At each end of its 10 mm stroke an air piston has to be caught softly, by a part fixed to the piston's face. One design must serve both faces; 40,000 a year.

Heights are from the piston's face, which is 11.6 mm wide (at the rear 10 mm across two flats):
- Stop surface at 4 mm when first touched
- Front face: a plain rod, 5.97 mm thick, runs through
- Rear face: a 5.8 mm collar to 1.6 mm, then a 6.4 mm barb to 2.5 mm
- It travels in a 12 mm bore and is squeezed in a 12.4 mm well
- 0.07 J a stroke while 10 bar pushes with 113 N; no more than 500 N passed on
- The piston must start again against 34 N with 6 bar behind it
- -20 to 80 °C, no glue

Polyurethane of 95 Shore A takes this much energy in a thin ring and can be injection moulded. I expect it to give by a sixth, 0.67 mm. The load's 0.07 J and the air's 113 N × 0.67 mm make 0.146 J, so the peak is about 2 × 0.146 / 0.00067 = 435 N. If 3.5 kg hangs from the rod, its weight adds 34 N to the push and brings the peak to about 500 N. This has to be tested, also hot and cold.

The ring is 10.8 mm wide at the foot, so it has 0.8 mm all round in the well to bulge into. Its bore is 5.7 mm for the first 1.5 mm, which grips the rod in front and snaps onto the collar behind. Above that it opens to 6.6 mm and clears the barb.

A flat top could seal against the stop. At the rear only the area outside 10.6 mm would then feel the air, 25 mm² or 15 N at 6 bar, and the load would stay put. Eight pads with gaps 0.8 mm wide and 0.4 mm deep let the air in.

The model, in build123d:

```python
"""Buffer. A thick ring of polyurethane, 95 Shore A, with eight pads and room to bulge."""

import math
from build123d import *

COLLAR_W = 1.6
BUFFER_D, BUFFER_TOP_D, BUFFER_T = 10.8, 10.6, 4
GRIP_D, GRIP_W, GRIP_LEAD, BUFFER_ID = 5.7, COLLAR_W - 0.1, 0.4, 6.6  # grips the rod in front, the collar behind
PADS, PAD_GAP, PAD_H = 8, 0.8, 0.4  # air passes between the pads
UP = (Align.CENTER, Align.CENTER, Align.MIN)


def rim(part, d, z):
    """The circular edge of this diameter at this height."""
    return [e for e in part.edges().filter_by(GeomType.CIRCLE) if math.isclose(2 * e.radius, d) and math.isclose(e.arc_center.Z, z, abs_tol=1e-6)]


with BuildPart() as buffer:
    Cone(BUFFER_D / 2, BUFFER_TOP_D / 2, BUFFER_T, align=UP)
    with Locations((0, 0, BUFFER_T)):
        CounterBoreHole(GRIP_D / 2, BUFFER_ID / 2, BUFFER_T - GRIP_W)
    chamfer(rim(buffer, GRIP_D, 0), GRIP_LEAD)
    with BuildSketch(Plane.XY.offset(BUFFER_T)):
        with PolarLocations(BUFFER_D / 2, PADS):
            Rectangle(BUFFER_D / 2, PAD_GAP)
    extrude(amount=-PAD_H, mode=Mode.SUBTRACT)

result = buffer.part
```
